An autosampler rinses its needle from a bottle that must yield at least 80 ml of water, methanol, acetonitrile or ethanol and let the user see what is left. It screws upward into a fixed GL45 cap, 45 x 4 mm, and its rim seals against the cap with 900 N mm; from the rim, the suction tube ends 93 mm down and the tallest vials stand 167 mm down, and the bottle has to drop 22 mm to leave its thread. A needle carriage passes 37 mm from the bottle's axis, the room is at 10 to 40 °C, and 400 bottles are needed a year.

The bottle has to bear every solvent on the list and show its level, so it is clear borosilicate glass, blown in a mould together with its GL45 thread and then annealed.

The body is 56 mm across, which leaves 9 mm to the passing carriage. Inside it is 50.6 mm wide, or 2 ml for each mm of height, so 100 ml stands 50 mm deep and stays about 10 mm below the shoulder.

The floor lies 97 mm below the rim, 4 mm under the end of the suction tube. About 7 ml stays behind, and 93 of 100 ml can be used. The whole bottle is 100 mm high. Lowered 22 mm out of its thread, it still has 45 mm over the tallest vial, so it can be taken out forward while the suction tube bends out of its neck.

The side wall is 2.7 mm and the floor 3 mm, with rounded corners to keep the glass even as it cools. The neck is 4.5 mm thick over its thread.

The part in CadQuery (millimetres):

```python
"""Wash bottle."""

import cadquery as cq

BOTTLE_OUTSIDE = [(0, -100, 0), (28, -100, 7), (28, -36, 12), (22.5, -26, 4), (22.5, 0, 0)]  # 100 ml, GL45 neck: r, z, corner radius
BOTTLE_INSIDE = [(0, -97, 0), (25.3, -97, 5), (25.3, -37, 10), (18, -26, 6), (18, 0, 0)]

corners = BOTTLE_OUTSIDE + BOTTLE_INSIDE[::-1]
section = cq.Sketch().polygon([c[:2] for c in corners + corners[:1]])
for r, z, radius in corners:
    if radius:
        section = (
            section.reset()
            .vertices(cq.selectors.NearestToPointSelector((r, z, 0)))
            .fillet(radius)
        )
section.reset()

bottle = cq.Workplane("XZ").placeSketch(section).revolve(360, (0, 0, 0), (0, 1, 0))

result = bottle
```
